The top deck ties a robot's frame and carries its mast. Datum: drive-axle centre, x left, y rear, mm.

Below: four 20 mm posts, M5, at (±188, ±124); panel blocks, M4, at (±189, ±76), (±189, ±100), (±38, 210), (±62, 210); filter box, M4, at (-102, 200), (-80, 200).

Above: mast, four M5 on a 130 circle round (0, 45), one straight ahead; filler flange, M4, at (102, 133), (102, 207); rubber feet, M4, at (±168, -72), (±168, 85), (±45, 190); sensors, M3 pairs 34 apart, centred on (±166, -110), (±150, 165), (±186, 0), turned ±45, ±135, ±90 degrees.

Through: 75 pipe at (0, 45); 50 pipe at (102, 170); 20 button body at (-156, 120); sensor leads; lanyards at (±150, ∓40).

Screen and running lamp: keep |x| under 140, y under -85 clear. Covers: x ±202, y 223. Load: 100 N sideways, 380 up. 200 yearly.

Nearly everything here is a hole in one plane, so the deck is a flat plate, laser-cut and then drilled and tapped. 5052-H32 with anodising stands damp air.

Thickness follows from the threads. In 5 mm of plate an M4 has seven turns, so feet, sensors and filler flange screw straight in without nuts.

Strength is no issue. The sideways load makes 100 x 380 = 38 N m, shared to both sides as 19 N m. The narrowest section, through the filler hole, has 105 mm of metal left: 19,000 / (105 x 5² / 6) = 43 MPa.

The outline is 396 mm wide, 4 mm inside the covers. The front is cut back to y -78 between two ears, which leaves the screen free and still reaches the front posts.

Two 36 x 120 mm windows beside the mast let the sensor leads rise. Pairs of slots hold cable ties, and keyholes let the lanyards unhook. The pipes' holes are 4 to 5 mm over size, which leaves room for a rubber grommet round the 75 mm pipe.

The model, in CadQuery:

```python
"""Top deck. x and y count from the drive-axle centre; z = 0 is the deck's underside, and z points up."""

from math import cos, radians, sin, tan
import cadquery as cq

SIDES = (-1, 1)
CLEAR = {3: 3.4, 4: 4.5, 5: 5.5, 6: 6.6, 8: 9}  # clearance holes, ISO 273 medium
HALF_W, CHAMFER, CORNER_R = 204, 82, 16
HALF_D = 225  # depth
FRONT_FLAT, SIDE_FLAT = HALF_W - CHAMFER, HALF_D - CHAMFER
SKIN = 1.5
PLATE = 5
LANYARD_DECK = (150, -40)
LANYARD_STOP = (8, 8)
STOP_AT = (-156, 120)
FILLER_AT = (102, 170)
MAST_Y = 45
COLUMN_PCD = 130
POST = 20
FRAME_GRID = (376, 248)
BLOCK_FIXING = [(-13.5, -12), (-13.5, 12)]
SIDE_BLOCK_Y = 88
REAR_BLOCK_X = 50
FRAME_X, FRAME_Y = FRAME_GRID[0] / 2 + POST / 2, FRAME_GRID[1] / 2 + POST / 2
RADAR_AT = ((166, -110), (150, 165))
RADAR_SCREW = 17
BAY_SENSOR_X = 186
FILTER_HOLES = [(-102, 200), (-80, 200)]
RISER_D = 75
FILLER_HOLE = 54
FILLER_SCREW = 37
TOP_TIES = {"front": (-40, -60, "u"), "side": (-135, 20, "v"), "lamp": (0, -45, "u"), "far": (135, 20, "v"), "corner": (100, -55, "u")}


def grid(dx, dy, at=(0, 0)):
    return [(at[0] + i * dx / 2, at[1] + j * dy / 2) for i in SIDES for j in SIDES]


def ring(r, count, start=0, at=(0, 0)):
    return [(at[0] + r * cos(radians(start + 360 * k / count)), at[1] + r * sin(radians(start + 360 * k / count))) for k in range(count)]


def octagon(inset=0):
    """The robot's plan, moved inward."""
    w, d, slip = HALF_W - inset, HALF_D - inset, inset * tan(radians(22.5))
    half = [(FRONT_FLAT - slip, -d), (w, slip - SIDE_FLAT), (w, SIDE_FLAT - slip), (FRONT_FLAT - slip, d)]
    return [(s * x, s * y) for s in (1, -1) for x, y in half]


MAST_AT = (0, MAST_Y)
FRAME_POSTS = grid(*FRAME_GRID)
SENSORS = [(*RADAR_AT[0], 45), (*RADAR_AT[1], 135), (BAY_SENSOR_X, 0, 90)]  # x, y, turn
RADAR_HOLES = [p for s in SIDES for x, y, turn in SENSORS for p in ring(RADAR_SCREW, 2, s * turn, (s * x, y))]
LANYARD_HOLES = [(s * LANYARD_DECK[0], s * LANYARD_DECK[1]) for s in SIDES]
FILLER_HOLES = ring(FILLER_SCREW, 2, 90, FILLER_AT)
SIDE_BLOCK_HOLES = [(s * (HALF_W - SKIN + u), t * SIDE_BLOCK_Y + v) for s in SIDES for t in SIDES for u, v in BLOCK_FIXING]
REAR_BLOCK_HOLES = [(s * REAR_BLOCK_X + v, HALF_D - SKIN + u) for s in SIDES for u, v in BLOCK_FIXING]
TOP_BLOCK_HOLES = SIDE_BLOCK_HOLES + REAR_BLOCK_HOLES
PROPS = [(s * x, y) for s in SIDES for x, y in ((168, -72), (168, 85), (45, 190))]
MAST_HOLES = ring(COLUMN_PCD / 2, 4, 0, MAST_AT)
TOP_DECK_TAPS = {3: RADAR_HOLES, 4: PROPS + FILLER_HOLES}

inset = HALF_W - FRAME_X
deck = cq.Workplane("XY").polyline(octagon(inset)).close().extrude(PLATE).edges("|Z").fillet(CORNER_R - inset)

notch = [(HALF_W, -HALF_D), (HALF_W, -FRAME_Y), (145, -FRAME_Y), (145, -78)]  # for screen and lamp
deck = deck.cut(
    cq.Workplane("XY")
    .polyline(notch + [(-x, y) for x, y in notch[::-1]])
    .close()
    .extrude(PLATE)
    .edges("|Z and >Y")
    .fillet(10)
    .edges("|Z")
    .edges(cq.selectors.BoxSelector((-150, -FRAME_Y - 1, 0), (150, -FRAME_Y + 1, PLATE)))
    .fillet(5)
)

for d, points in TOP_DECK_TAPS.items():
    deck = deck.pushPoints(points).circle(d / 2).cutBlind(PLATE)
for points, d in ((FRAME_POSTS + MAST_HOLES, CLEAR[5]), (TOP_BLOCK_HOLES + FILTER_HOLES, CLEAR[4]), ([MAST_AT], RISER_D + 5), ([FILLER_AT], FILLER_HOLE), ([STOP_AT], 36)):
    deck = deck.pushPoints(points).circle(d / 2).cutBlind(PLATE)

deck = deck.cut(
    cq.Workplane("XY")
    .pushPoints([(s * 100, 45) for s in SIDES])
    .rect(36, 120)
    .extrude(PLATE)
    .edges("|Z")
    .fillet(12)
)

# Two slots for each cable tie; a tie is (u, v, "u" or "v": the way the bundle runs)
for u, v, way in TOP_TIES.values():
    slots = [(u + s * PLATE * 1.25, v) if way == "v" else (u, v + s * PLATE * 1.25) for s in SIDES]
    deck = deck.pushPoints(slots).slot2D(PLATE + 4, PLATE, 90 if way == "v" else 0).cutBlind(PLATE)

for s, (x, y) in zip(SIDES, LANYARD_HOLES):  # a keyhole, from which the lanyard unhooks
    deck = deck.pushPoints([(x - s * 6, y)]).slot2D(16, PLATE).cutBlind(PLATE)
    deck = deck.pushPoints([(x - s * 14, y)]).circle((LANYARD_STOP[0] + 2) / 2).cutBlind(PLATE)

result = deck
```
